- Forty a year, two per machine.
- The arm joins a front wheel's fork to the chassis of a glass lifter, so that the whole fork can be taken off.
- Datum: the inner face of the fork's inner leg, a 12 mm plate against which the arm ends.
- The chassis end is a square tube, 100 mm outside and 92 mm inside, with its mouth 5 mm from the datum. The arm goes into it and bears against its top wall.
- Two M10 screws come down through that top wall, 190 mm from the datum and 15 mm either side of the centreline. They go into a tapped plate, 60 x 40 x 10 mm with the 40 mm along the arm, which sits inside the arm.
- The wheel's middle is 55 mm outside the datum and pushes up with 5.2 kN.
- Beyond 340 mm from the datum, the chassis tube belongs to the opposite fork.

The fit in the chassis tube decides the size. A 90 mm square tube leaves 2 mm in the 92 mm opening. That does for most tubes, but not for the worst that EN 10219 allows: 0.9 mm on the arm, 0.8 mm on the chassis tube and 0.4 mm on each of its two walls make 2.5 mm, and the chassis tube's inner weld seam takes up more. So the chassis tube is laid with its seam down, and each arm is tried in it before it is welded to the leg. Where it binds, its sides or underside are ground; the 5 mm wall can spare that. Its 10 mm outer corners stay clear of the chassis tube's tighter inner ones. Drawn up by the screws, it lies flat against the top wall.

Strength is no issue. The wheel's lever to the mouth is 60 mm, so 5.2 kN gives 0.31 kN m, or about 7 MPa in the 5 mm wall. The two screws share 0.31 kN m / 185 mm = 1.7 kN.

At 220 mm long, the arm ends 10 mm beyond the tapped plate, which can be reached and welded from the open end.

S355 tube is sawn square. Two 11 mm holes go through the top wall only; the bottom wall stays whole.

The part in CadQuery (millimetres):

```python
"""Fork arm."""

import cadquery as cq

CLEAR = {3: 3.4, 4: 4.5, 5: 5.5, 6: 6.6, 8: 9, 10: 11, 12: 13.5, 16: 17.5}  # ISO 273 medium
ARM, ARM_WALL, ARM_L = 90, 5, 220  # slides in the beam
ARM_SCREW_X, ARM_SCREW_Y = 15, 150
WHEEL_Y = 395
FORK_T = 12
FORK_GAP = 86
SIDES = (-1, 1)


def box_section(width, height, wall, length):
    """EN 10219 hollow section, across x."""
    outer = cq.Workplane("YZ").rect(width, height).extrude(length).edges("|X").fillet(2 * wall)
    inner = (
        cq.Workplane("YZ")
        .rect(width - 2 * wall, height - 2 * wall)
        .extrude(length)
        .edges("|X")
        .fillet(wall)
    )
    return outer.cut(inner)


screw_x = WHEEL_Y - FORK_GAP / 2 - FORK_T - ARM_SCREW_Y
screws = (
    cq.Workplane("XY")
    .pushPoints([(screw_x, side * ARM_SCREW_X) for side in SIDES])
    .circle(CLEAR[10] / 2)
    .extrude(ARM)
)

result = box_section(ARM, ARM, ARM_WALL, ARM_L).cut(screws)
```
